This vacuum nozzle picks chips from 2.0 × 1.2 mm up to 0.5 g and is exchanged by the machine itself. It plugs into a holder with a 5 mm bore and a flat end, 9 mm in diameter; the picking face lies 12 mm below that end. A shaft inside the bore can come down to 8.5 mm above the end. An O-ring, 3.4 × 1 mm, must seal and retain it. For exchange it hangs in a pocket 15 mm wide and 2.5 mm deep, with a round seat 14.5 mm across sunk 0.6 mm into its floor, over a 7.5 mm slot, and under a plate with a 14.6 mm entry and a 9.6 mm slot. A camera looks up at the part and needs a dark background. Vacuum is 0.08 MPa, placing force 2.7 N and sideways acceleration 25 m/s². Yearly quantity: 9,600.

Every feature is round about one axis, so the nozzle is turned from 303 stainless bar, which cuts cleanly at small bores. It is then blackened for the camera.

The tip is 1.6 mm across with a 0.9 mm bore. It holds 0.64 mm² × 0.08 MPa = 0.05 N. At 25 m/s² a 0.5 g chip needs 0.0125 N sideways; with friction of 0.3 about 0.014 N is there, so 0.5 g is the limit. The fine bore is only 6 mm deep. Above it a 2 mm bore is easier to drill and chokes the flow less.

A 14 mm disc, 2 mm thick, is at once the stop against the holder, the camera's background and the flange that hangs in the pocket. The 5 mm body below it clears the slot.

The shank is 4.97 mm across and 8 mm long, 0.5 mm short of the shaft. Its groove, 3.4 mm at the root, squeezes the O-ring by 0.2 mm.

The part in CadQuery (millimetres):

```python
"""Nozzle. Z runs up from the picking face; the holder's end is at Z = 12."""

import cadquery as cq

NOZZLE_DISC, NOZZLE_H, NOZZLE_GROOVE = 10, 12, (3.4, 4.97, 15.5, 17)  # root, land, from, to
MEDIUM_TIP = ([(0.8, 0), (0.8, 2), (2.5, 8), (2.5, NOZZLE_DISC)], [(0.9, 0, 6), (2, 6, 20)])


def make_nozzle(tip, bores):
    """The tip, the dark disc that the camera sees the part against, and the shank, whose O-ring seals it and holds it in the holder."""
    root, land, low, high = NOZZLE_GROOVE
    shank = [(land / 2, NOZZLE_H), (land / 2, low), (root / 2, low), (root / 2, high), (land / 2, high), (land / 2, 19.5), (2.2, 20), (0, 20)]
    nozzle = (
        cq.Workplane("XZ")
        .polyline([(0, tip[0][1]), *tip, (7, NOZZLE_DISC), (7, NOZZLE_H), *shank])
        .close()
        .revolve(360, (0, 0), (0, 1))
    )
    for d, start, end in bores:
        nozzle = nozzle.cut(cq.Workplane("XY", origin=(0, 0, start)).circle(d / 2).extrude(end - start))
    return nozzle


result = make_nozzle(*MEDIUM_TIP)
```
